In a solenoid valve, a pin carries the armature's push to the spool. Distances run from the armature's face towards the spool.

- The armature has a socket 5 mm across and 7 deep. The pin stays fixed in it.
- A brass shim lies on the armature's face: 0.2 mm thick, 12.5 mm across, with a 5.2 mm hole. The pin must keep it captive without pinching it.
- The spool's flat end is 35.7 mm from the armature's face. It has a centre hole 2.3 mm across.
- On the way the pin passes through the solenoid's steel core, in a 9 mm bore from 3.7 to 20.2 mm. Oil must flow through the same bore.
- The pin must not lead magnetic flux across the gap between armature and core.
- Push: up to about 355 N, an estimate still to be tested. Stroke: 3.5 mm each way.
- It works in mineral oil at -20 to 70 °C.
- We need 100,000 a year.

A magnetic pin would bridge the working gap and cost pull, so this one is 316 stainless. At 100,000 a year it is headed from wire: the shank keeps one diameter and only the spigot is formed, then ground for its fit.

- **Spigot:** 5.03 mm in a 5 mm socket gives a 0.03 mm press fit. It is 7.25 mm long and reaches the socket's floor, so the push goes into solid metal and does not rely on the press fit. Inside its chamfer the end has 10.3 mm² of flat: 355 / 10.3 = 34 N/mm².
- **Shoulder:** it stands 0.25 mm off the armature. The 0.2 mm shim keeps 0.05 mm of play and cannot slip over the 7 mm shank.
- **Shank:** 7 mm across leaves 1 mm all round in the core's bore for oil. Its 35.45 mm length just reaches the spool at rest.
- **Ends:** both have 0.7 mm chamfers. The spigot's leads it into the socket.

The part in build123d (millimetres):

```python
"""Push pin. z = 0 is the shoulder, 0.25 mm off the armature's face; the spigot runs to +z, the shank to -z, towards the spool."""

from build123d import *

BODY_L = 92
STEP_X = 29  # from the middle of the valve's body to a step in its bore
STROKE = 3.5
STUB_L = 8
CUP_DEPTH = 3
SHOULDER_X = STEP_X + CUP_DEPTH
SPOOL_END = SHOULDER_X + STUB_L
PLAY = 0.05
PRESS = 0.03
POLE_Z = 26
SHIM_T = 0.2
PIN_SOCKET = 7
PUSH_D, PUSH_SPIGOT, PUSH_CHAMFER = 7, 5, 0.7
PUSH_SPIGOT_L = PIN_SOCKET + SHIM_T + PLAY  # pressed to the socket's floor, so that the shim is captive but not pinched
ARMATURE_Z = POLE_Z + STROKE + SHIM_T
PUSH_Z = ARMATURE_Z + PIN_SOCKET - PUSH_SPIGOT_L
PUSH_L = PUSH_Z + BODY_L / 2 - SPOOL_END
UPRIGHT = (Align.CENTER, Align.CENTER, Align.MIN)


def rod(d, z0, z1, mode=Mode.ADD):
    with Locations((0, 0, z0)):
        Cylinder(d / 2, z1 - z0, align=UPRIGHT, mode=mode)


with BuildPart() as pin:
    rod(PUSH_D, -PUSH_L, 0)
    rod(PUSH_SPIGOT + PRESS, 0, PUSH_SPIGOT_L)
    ends = pin.edges().group_by(Axis.Z)
    chamfer(ends[0] + ends[-1], PUSH_CHAMFER)

result = pin.part
```
